A guillotine's laser marker has to draw a line, but its source gives a narrow parallel beam. This optical piece spreads it.

- Beam: red, 650 nm, up to 2.7 mm wide, 1 mW.
- Spread: between 40 and 55 degrees in one plane, none in the other.
- It may sit anywhere across the beam to within 0.2 mm without the line changing.
- Mount: a round cap with a 6.5 mm bore, ending in a lip 0.8 mm thick with a 5.7 mm window. The piece is glued against the lip from behind.
- Nothing may reach the cap's front face.
- Behind the lip, 1.4 mm of depth is free.
- The rim must leave no gap into the window.
- Quantity: 3,000 a year.

A single cylinder lens would have to be centred on the beam. A row of small ribs does not, because a 2.7 mm beam always covers more than three at 0.8 mm pitch.

Each rib has a radius of 0.7 mm. At its edge, 0.4 mm from its middle, the surface slopes 34.8°. In acrylic with an index of 1.49, light leaves there at asin(1.49 × 0.571) = 58.3°, bent by 23.5°. Both sides together give 47°.

The lens is injection moulded, as polished steel gives the ribs their finish and repeats it on every piece. The ribs stand 0.3 mm proud within a 5.5 mm circle, so they enter the window and stay 0.5 mm behind the cap's face. The disc behind them is 6.4 mm across and 1.2 mm thick.

A flat on the rim, 3 mm from the centre, takes the gate. It has only 0.25 mm of room in the bore, so the gate is trimmed flush. A flat closer than 2.85 mm to the centre would open into the window.

The part in CadQuery (millimetres):

```python
"""Line lens. Each rib is a small cylinder lens that fans the beam; the flat on the rim takes the gate."""

import cadquery as cq

RIBS, RIB_PITCH, RIB_R, RIB_H, RIB_FIELD_D = 7, 0.8, 0.7, 0.3, 5.5  # a fan of 47 degrees
LINE_LENS_D = 6.4
LINE_LENS_T = 1.2
GATE_FLAT = 3

ribs = (
    cq.Workplane("YZ", origin=(0, 0, RIB_R - RIB_H))
    .rarray(RIB_PITCH, 1, RIBS, 1)
    .cylinder(2 * RIB_FIELD_D, RIB_R)
    .intersect(cq.Workplane("XY").cylinder(LINE_LENS_T, RIB_FIELD_D / 2))
)

gate = (
    cq.Workplane("YZ")
    .workplane(offset=GATE_FLAT)
    .rect(2 * LINE_LENS_D, 4 * LINE_LENS_T)
    .extrude(LINE_LENS_D)
)

lens = (
    cq.Workplane("XY")
    .circle(LINE_LENS_D / 2)
    .extrude(LINE_LENS_T)
    .union(ribs)
    .cut(gate)
)

result = lens
```
